Please design the bottom side member of a clean-air cabinet. It ties the front and rear posts together, takes the ends of the rails under the worktop, and rests on the stand.

Datum: the cabinet's front edge and its base plane.
- The front post is a 30 mm square steel tube, 1.5 mm thick, leaning back 11.1 degrees. Its rear face leaves the base at 30.6 mm.
- The rear post, of the same tube, has its front face at 650 mm.
- Four 30 mm square cross rails meet the inner face, centred at 65, 225, 385 and 545 mm and 15 mm up.
- The stand's rail supports the underside all along. M8 screws come up from it at 80 and 600 mm and reach 16.4 mm in.
- The side window stands on the top face as far as 520 mm. Behind it stands a hollow sheet-steel wall, which must drain downward when the welded cabinet is rinsed for painting.

A cross rail may bring 300 N. The cabinet is wiped with 70% ethanol. 2,000 a year, for both sides.

Since the stand's rail lies under the whole length, bending does not set the section; the neighbours do. A 30 x 1.5 mm square steel tube is flush with both posts and as high as the cross rails, and it can be welded to all of them.

The front end is sawn at 11.1 degrees to fit the leaning post and the rear end is square. That makes the underside 619 mm long and the top 6 mm shorter.

Two M8 rivet nuts in the underside take the stand's screws, because the 1.5 mm wall alone holds little more than one turn of thread. Their 11.2 mm holes allow for the powder coat, and a countersink sinks the heads so that the sill sits flat on the rail.

A 5 mm hole in the top face, at 585 mm, drains the hollow wall into the sill. The water leaves by the nut hole at 600 mm, which is still open because the nuts are set after coating. All holes are on the centreline, so one part fits both sides.

The model, in CadQuery:

```python
"""Sill. x runs back from the cabinet's front edge; y points up from the tube's centreline, 15 mm above the base plane."""

import math

import cadquery as cq

TUBE, WALL, TUBE_R = 30, 1.5, 1.5  # square tube
HALF = TUBE / 2
RIVET_NUT = {5: 7.2, 8: 11.2, 10: 13.2}  # 0.2 over the nominal hole, for the powder coat; the nut swells to fill it
RIVET_NUT_HEAD = 0.8
DRAIN = 5
DEPTH = 680
STAND_H = 555
Z_STAND = 110
CABINET_BOLT_END = 80
Y_CABINET_BOLTS = (CABINET_BOLT_END, DEPTH - CABINET_BOLT_END)
CABINET_H = 860
HEAD_H = 375
SETBACK = 95
Z_BASE = Z_STAND + STAND_H
Z_TOP = Z_BASE + CABINET_H
Z_HEAD = Z_TOP - HEAD_H
LEAN = math.atan(SETBACK / (Z_HEAD - Z_BASE))
COS = math.cos(LEAN)
TAN = math.tan(LEAN)
Y_JAMB = 520
Y_DRAIN = (Y_JAMB + DEPTH - TUBE) / 2  # the hollow side walls drain through the sills
start = TUBE / COS + HALF * TAN
end = DEPTH - TUBE

section = (
    cq.Sketch()
    .rect(TUBE, TUBE)
    .vertices()
    .fillet(TUBE_R)
    .reset()
    .rect(TUBE - 2 * WALL, TUBE - 2 * WALL, mode="s")
)
mitre = (
    cq.Workplane("XY")
    .polyline([
        (start - TUBE * TAN, -TUBE),
        (start + TUBE * TAN, TUBE),
        (start - 2 * TUBE, TUBE),
        (start - 2 * TUBE, -TUBE),
    ])
    .close()
    .extrude(TUBE, both=True)
)
piece = (
    cq.Workplane("YZ")
    .workplane(offset=start - TUBE)
    .placeSketch(section)
    .extrude(end - start + TUBE)
    .cut(mitre)
)

inside = cq.Workplane("ZX", origin=(0, HALF, 0))
outside = cq.Workplane("XZ", origin=(0, -HALF, 0))
piece = piece.copyWorkplane(inside).pushPoints([(0, Y_DRAIN)]).hole(DRAIN, 2 * WALL)
piece = (
    piece.copyWorkplane(outside)
    .pushPoints([(y, 0) for y in Y_CABINET_BOLTS])
    .cskHole(RIVET_NUT[8], RIVET_NUT[8] + 2 * RIVET_NUT_HEAD, 90, 2 * WALL)
)

result = piece
```
